- A lift crank on a mower swings on this piece, through 45 degrees in about 8 s.
- Datum: the face of a steel sleeve in the frame, 22 mm outside and 12.2 mm inside, square to the pivot's axis.
- Pin: M12, through the sleeve and this piece. Its flange nut clamps the piece against the sleeve.
- Crank: carries a bronze bush with a 20 mm bore, 23.2 mm long over its flange. It must stay free when the nut is tight, with 0.8 mm to spare at each end for weld distortion and paint.
- Load: 2 kN radially if an actuator stalls.
- Dust and water; greased at assembly.
- 1,600 a year.

The nut has to be fully tight while the crank stays loose, so the journal must be longer than the bush. With 23.2 mm of bush and 0.8 mm at each end it is 24.8 mm long. The pin, journal and sleeve then stand still as one piece, and all movement is between bronze and steel.

The outside is 19.8 mm, which leaves 0.2 mm in the bush for plating, grease and a bore that closes a little when the bush is pressed in. The bore is 12.2 mm, like the sleeve's. The wall is 3.8 mm thick. Its chamfered ends bear on 141 mm², so every 10 kN of clamping adds 71 MPa there.

At 2 kN the bush sees 2,000 / (19.8 × 23.2) = 4 MPa, which is light for slow swings. Free-cutting steel is enough, turned from bar in one chucking and parted off. Chamfers of 0.5 mm lead it into the bush, and zinc keeps rust away.

CAD program (build123d, mm):

```python
"""Pivot journal."""

from build123d import *

LEVER = 6
EDGE = 0.5
LEAD_IN = 1
RAIL_X = 271
RAIL_W = 30
RAIL_IN = RAIL_X - RAIL_W / 2
CRANK_X = 249
CRANK_OUT = CRANK_X + LEVER / 2
END_PLAY = 0.8  # along each pin of the lift, for what welding and coat take away
PIVOT_BORE = 12.2
CRANK_HUB_L = 20
BUSH_BORE = 20
BUSH_FLANGE = RAIL_IN - CRANK_OUT - END_PLAY
JOURNAL_D, JOURNAL_L = BUSH_BORE - 0.2, CRANK_HUB_L + BUSH_FLANGE + 2 * END_PLAY
ON_BASE = (Align.CENTER, Align.CENTER, Align.MIN)


def outline(*corners):
    """A polygon; a corner (x, y, r) is rounded."""
    area = sum(a[0] * b[1] - a[1] * b[0] for a, b in zip(corners, corners[1:] + corners[:1]))
    with BuildSketch() as sketch:
        Polygon(*[c[:2] for c in (corners if area > 0 else corners[::-1])], align=None)
        for corner in corners:
            if len(corner) > 2:
                fillet(sketch.vertices().sort_by_distance((*corner[:2], 0))[0], corner[2])
    return sketch.sketch


def spun(*corners):
    """Half the section (r, z) of a round piece, ready to revolve about Z."""
    return Plane.XZ * outline(*corners)


def mouths(bore, low, high, size=LEAD_IN):
    """The section of a bore along Z with a lead-in at each end."""
    r = bore / 2
    return spun((0, low), (r + size, low), (r, low + size), (r, high - size), (r + size, high), (0, high))


bore = PIVOT_BORE
d = JOURNAL_D
length = JOURNAL_L
edge = EDGE
mouth = EDGE

with BuildPart() as piece:
    Cylinder(d / 2, length, align=ON_BASE)
    if edge:
        chamfer(piece.edges().filter_by(GeomType.CIRCLE), edge)
    if mouth:
        revolve(mouths(bore, 0, length, mouth), mode=Mode.SUBTRACT)
    else:
        Cylinder(bore / 2, length, align=ON_BASE, mode=Mode.SUBTRACT)

result = piece.part
```
